A pull on a motor's encoder cable must not reach the small plug inside, so a clamp holds the cable where it leaves the plastic cover. The cover offers a flat seat, the datum for heights, 24 mm wide and running from 26.4 to 38.7 mm from the motor's axis, with pilot holes for 2.2 × 9.5 tapping screws 33.5 mm out and ±7.5 mm across; a U 9.2 mm wide runs down its middle and holds the 7 mm cable, its centre 4 mm below the seat, in a rubber bush of 9 mm diameter. The cover's back, crowned to a 300 mm radius, peaks 5.5 mm above the seat and should carry on over the clamp without a step, in coolant mist, on 50,000 motors a year.

Grip comes from local pressure, so the clamp covers most of the bush's length but bites in one place only.

- A groove of 9 mm diameter follows the bush. A rib in it, 3 mm long, sits 0.7 mm lower and pinches the rubber onto the cable's jacket.
- The rib's middle is 33.5 mm from the axis, in line with the two screws, so tightening them does not tilt the clamp.
- A tongue 9.1 mm wide reaches 2 mm into the U. It fills the corners beside the bush and keeps the clamp from shifting sideways.
- The screw heads are sunk, with 1.5 mm of plastic under them, which leaves 8 mm of each screw, point included, in the cover.
- The top follows the cover's 300 mm crown.
- It is moulded in PBT-GF30, which stands coolant. All features draw in one direction, so the mould needs no slides.

The part in build123d (millimetres):

```python
"""Cable clamp. z = 0 is the face that bears on the cable boss; its tongue fills the U, and its rib pinches the bush on the jacket."""

from build123d import *

UP = (Align.CENTER, Align.CENTER, Align.MIN)
DRAFT = 1  # degrees, on outer walls
TAPPING_CLEAR = 2.4
FRAME = 60
COVER_H = 38.5
CROWN_R = 300
NOSE_X = 39
NOSE_W = 24
NOSE_BACK = 33
NOSE_STEP = 0.3
CABLE_H = 29
CLAMP_X, CLAMP_PLAY, CLAMP_SCREW_X, CLAMP_SCREW_Y, CLAMP_HEAD_D, CLAMP_UNDER_HEAD = 26.5, 0.1, 33.5, 7.5, 4.8, 1.5
CABLE_WAY_W, GRIP_X, GRIP_L, GRIP, TONGUE_STOP = 9.2, 32, 3, 0.7, 2  # the clamp's tongue, and its rib that pinches bush and jacket
BUSH_D = 9
CABLE_WAY_X = CLAMP_X - CLAMP_PLAY
CLAMP_SCREWS = [(CLAMP_SCREW_X, side * CLAMP_SCREW_Y) for side in (1, -1)]


def rounded(corners):
    """A polygon from corners (x, y) or (x, y, radius)."""
    with BuildSketch() as shape:
        Polygon(*[c[:2] for c in corners], align=None)
        for x, y, radius in (c for c in corners if len(c) > 2):
            fillet(shape.vertices().sort_by_distance((x, y, 0))[0], radius)
    return shape.sketch


def crown(drop=0.0):
    """The side view of all that lies under the cover's crowned back, lowered by drop."""
    with BuildSketch(Plane.XZ) as side:
        with Locations((0, COVER_H - CROWN_R)):
            Circle(CROWN_R - drop)
        Rectangle(2 * FRAME, 2 * FRAME, mode=Mode.INTERSECT)
    return side.sketch


def clamp_outline(play, top):
    half = NOSE_W / 2 + play
    return rounded([(CLAMP_X - play, -half, 0.6), (top, -half, 0.6), (top, half, 0.6), (CLAMP_X - play, half, 0.6)])


top, axis = NOSE_X - NOSE_STEP, CABLE_H - NOSE_BACK
with BuildPart() as clamp:
    extrude(clamp_outline(0, top), amount=COVER_H - NOSE_BACK, taper=DRAFT)
    extrude(Pos(0, 0, -NOSE_BACK) * crown(), amount=FRAME, both=True, mode=Mode.INTERSECT)
    with BuildSketch(), Locations((CLAMP_X + CLAMP_PLAY, 0)):
        Rectangle(top - CLAMP_X - 2 * CLAMP_PLAY, CABLE_WAY_W - CLAMP_PLAY, align=(Align.MIN, Align.CENTER))
    extrude(amount=-axis - TONGUE_STOP, dir=(0, 0, -1), taper=DRAFT)
    for start, end, drop in ((CABLE_WAY_X, GRIP_X, 0), (GRIP_X, GRIP_X + GRIP_L, GRIP), (GRIP_X + GRIP_L, NOSE_X, 0)):
        with Locations(Plane.YZ.offset(start)), Locations((0, axis - drop)):
            Cylinder(BUSH_D / 2, end - start, align=UP, mode=Mode.SUBTRACT)
    with Locations(*[(x, y, CLAMP_UNDER_HEAD) for x, y in CLAMP_SCREWS]):
        Cylinder(CLAMP_HEAD_D / 2, COVER_H, align=UP, mode=Mode.SUBTRACT)
        Hole(TAPPING_CLEAR / 2, CLAMP_UNDER_HEAD)

result = clamp.part
```
